On the video lead of a hand-held adapter, a brittle ferrite sleeve must be kept in place and protected from knocks. The sleeve is 14.2 mm across, 28.5 mm long and 17 g, with a 6.4 mm bore, and is centred at x = 0 on a 6 mm PVC-jacketed cable that runs along x; the jacket carries pulls up to 40 N, and the cable must be free to bend beyond x = ±22. It is handled daily in rooms at 0 to 40 °C, and 10,000 are needed a year.

A snap-on box could slide along the jacket, so I mould TPE directly over sleeve and cable. At each end it grips 5.25 mm of jacket, and the grade has to be one that adheres to PVC.

The cover is 18.5 mm across and 33 mm long. That puts 2.15 mm of soft wall round the ferrite and 2.25 mm over its ends. Stepped collars, 11 and then 8 mm across, bring the total to 39 mm and soften the change from stiff sleeve to bending cable.

Blades in the mould hold the ferrite central while the melt flows in. They leave four slots near each end, 1.4 mm wide, and the wall between them stays whole in four webs 7 mm wide. Seven grooves, 0.3 mm deep, give fingers a hold.

The part in CadQuery (millimetres):

```python
"""Ferrite cover."""

import cadquery as cq

VIDEO_D = 6
CORE_D = 14.2
CORE_L = 28.5
COVER_D, COVER_L, COVER_R, COLLARS = 18.5, 33, 2, ((11, 1.5), (8, 3))
GROOVES, GROOVE_PITCH, GROOVE_W = 7, 2.6, 0.8  # the cover's far end mirrors the near one
SLOT_X, SLOT_W, SLOT_OFF = 12.5, 1.4, 3.5

cover = cq.Workplane("YZ").cylinder(COVER_L, COVER_D / 2).edges("%CIRCLE").fillet(COVER_R)
for d, out in COLLARS:
    collar = cq.Workplane("YZ").cylinder(COVER_L + 2 * out, d / 2).edges("%CIRCLE").fillet(0.8)
    cover = cover.union(collar)

groove_r = (COVER_D + GROOVE_W / 4) / 2
grooves = (
    cq.Workplane("XY")
    .center(0, groove_r)
    .rarray(GROOVE_PITCH, 1, GROOVES, 1)
    .circle(GROOVE_W / 2)
    .revolve(360, (0, -groove_r, 0), (1, -groove_r, 0))
)
cover = (
    cover.cut(grooves)
    .cut(cq.Workplane("YZ").cylinder(CORE_L, CORE_D / 2))
    .cut(cq.Workplane("YZ").cylinder(2 * COVER_L, VIDEO_D / 2))
)

reach = SLOT_OFF + COVER_D / 2  # slots, left by the blades that centre the ferrite in the mould
slots = cq.Workplane("YZ").rarray(2 * reach, 2 * reach, 2, 2).box(COVER_D, COVER_D, SLOT_W)
for x in (-SLOT_X, SLOT_X):
    cover = cover.cut(slots.translate((x, 0, 0)))

result = cover
```
